- Carries a wet mop cloth under a robot's water cassette, spreads the water over it, and comes off by hand.
- Datum: the robot's centre on the floor; x to the robot's right, y rearward, z up.
- The cassette's flat underside is at z = 12.3. It ends at radius 155.5, where a 45° chamfer rises to z = 16. Three silicone sleeves open in it, 5 mm bore and 6 deep, at (±82, 118) and (0, 128).
- A pump spout, 4 mm across, stands 2 mm out of it at (72, 74).
- The opening in the robot's floor is 192 wide, begins at y = 58 with front corners slanted from (±74, 58) to (±96, 80), and is open to the rear; the body ends at radius 160.
- The cloth is 5 mm thick and must press lightly on the floor.
- Hook and loop tape 0.8 mm thick holds the cloth to the holder's underside: two pieces of 70 × 25 at (±48, 108), and one of 140 × 10 at (0, 65.5).
- Cloth drag: up to 15 N, all that the drive wheels can pull continuously.
- Tap water, daily handling.
- Make 100,000 a year.

The holder has to be light, flat and waterproof: a shallow ABS tray, moulded open side up, with 2 mm walls. Its underside is at z = 4.6, so a 5 mm cloth is squeezed by 0.4 mm, and by 1.2 mm under the tapes. It is 190 mm wide, which leaves 1 mm at each side of the opening.

Three pegs of 5.2 mm push into the sleeves and hold by friction, with tapered tips to find them. If 15 N of drag is shared by three pegs, each bends with about 5 N × 8 mm = 40 N mm, under 3 MPa.

The pump lies far to one side, so a channel 6.8 mm wide leads its water across to three 2 mm holes at x = −50, 0 and 50. The channel's walls reach up to the cassette's underside, which serves as its lid. That joint has no seal, so some seepage into the tray is accepted. Ribs 1.4 mm thick keep the floor flat, and a tab at the rear gives the finger a hold.

The part in CadQuery (millimetres):

```python
"""Mop holder. Its channel leads the pump's water to three holes over the cloth.

Here y runs forward, so the brief's y values appear as negative ones."""

import math
import cadquery as cq

WALL = 2.2
THIN = 2.0
RIB = 1.2
SKIN_DRAFT = 1.0
DRAFT = 0.5
THIN_ROUND, RIB_ROUND = THIN / 2, RIB / 2  # inside corners
R_REAR = 160
Z_BELLY = 10
Z_FLOOR = Z_BELLY + WALL
REAR_CHAMFER = 6
CASSETTE_HALF = 102
Y_CASSETTE = -56
LEDGE = 6
Z_CASSETTE = Z_FLOOR + 0.1
PUMP = (72, -74)
MOP_PEGS = [(82, -118), (-82, -118), (0, -128)]
MOP_PEG = 5.2
DRIP_HOLES = (-50, 0, 50)
Z_HOLDER = 4.6
Y_MOP = Y_CASSETTE - 4


def level(z):
    return cq.Workplane("XY", origin=(0, 0, z))


def mop_plan(grow=0):
    """The holder's outline at the cassette, with its corners rounded."""
    half = CASSETTE_HALF - LEDGE - 1
    rear = R_REAR - REAR_CHAMFER + 1
    y_corner = -math.sqrt(rear ** 2 - half ** 2)
    return (
        level(Z_CASSETTE)
        .moveTo(half - 21, Y_MOP)
        .lineTo(half, Y_MOP - 23)
        .lineTo(half, y_corner)
        .threePointArc((0, -rear), (-half, y_corner))
        .lineTo(-half, Y_MOP - 23)
        .lineTo(21 - half, Y_MOP)
        .close()
        .offset2D(grow - 6)
        .offset2D(6)
    )


floor = Z_HOLDER + THIN
depth = Z_CASSETTE - floor

part = mop_plan().extrude(Z_HOLDER - Z_CASSETTE, taper=SKIN_DRAFT)

# pull tab
tab = (
    level(Z_CASSETTE)
    .center(0, (1 - R_REAR - 150) / 2)
    .rect(28 - 6, R_REAR - 151 - 6)
    .offset2D(3)
    .extrude(-THIN, taper=DRAFT)
)
part = part.union(tab)

room = mop_plan(-THIN).extrude(-depth, taper=SKIN_DRAFT).faces("<Z").edges().fillet(THIN_ROUND)
part = part.cut(room)

# channel and ribs
channel_length = PUMP[0] - DRIP_HOLES[0]
channel = level(floor).center((PUMP[0] + DRIP_HOLES[0]) / 2, PUMP[1])
part = part.union(channel.slot2D(channel_length + 2 * 4.8, 2 * 4.8).extrude(depth, taper=DRAFT))
part = part.union(level(floor).center(0, -100).rect(187, 1.4).extrude(depth, taper=DRAFT))
for x in (-55, -20, 20, 55):
    y_end = -math.sqrt(154 ** 2 - x * x)
    rib = level(floor).center(x, (y_end - 100) / 2).rect(1.4, -100 - y_end).extrude(depth, taper=DRAFT)
    part = part.union(rib)

channel = level(floor).center((PUMP[0] + DRIP_HOLES[0]) / 2, PUMP[1])
part = part.cut(channel.slot2D(channel_length + 2 * 3.4, 2 * 3.4).extrude(depth, taper=-DRAFT))


def at_rib_or_channel(edge):
    """The roots of the ribs and the channel, and the ribs' joints with each other and the wall."""
    c = edge.Center()
    if not floor - 0.1 < c.z < Z_CASSETTE - THIN - 0.1:
        return False
    on_rib = abs(c.y + 100) < 1 or any(abs(abs(c.x) - x) < 1 for x in (20, 55))
    on_channel = abs(c.z - floor) < 0.01 and abs(c.y - PUMP[1]) < 5 and abs(c.x) < 78
    return on_rib or on_channel


part = part.edges().filter(at_rib_or_channel).fillet(RIB_ROUND)

drips = level(Z_HOLDER).pushPoints([(x, PUMP[1]) for x in DRIP_HOLES]).circle(1).extrude(THIN)
part = part.cut(drips)

# mop pegs
peg_height = Z_CASSETTE + 4 - floor
peg_root = MOP_PEG + 2 * peg_height * math.tan(math.radians(DRAFT))
part = part.union(level(floor).pushPoints(MOP_PEGS).circle(peg_root / 2).extrude(peg_height, taper=DRAFT))


def at_peg_root(edge):
    c = edge.Center()
    return abs(c.z - floor) < 0.01 and any(math.dist((c.x, c.y), peg) < 0.1 for peg in MOP_PEGS)


part = part.edges().filter(at_peg_root).fillet(RIB_ROUND)
part = part.union(level(Z_CASSETTE + 4).pushPoints(MOP_PEGS).circle(MOP_PEG / 2).extrude(1.5, taper=15))
part = part.cut(
    level(Z_CASSETTE + 5.5)
    .pushPoints(MOP_PEGS)
    .circle((MOP_PEG - 3) / 2)
    .extrude(floor - Z_CASSETTE - 5.5, taper=DRAFT)
)

result = part
```
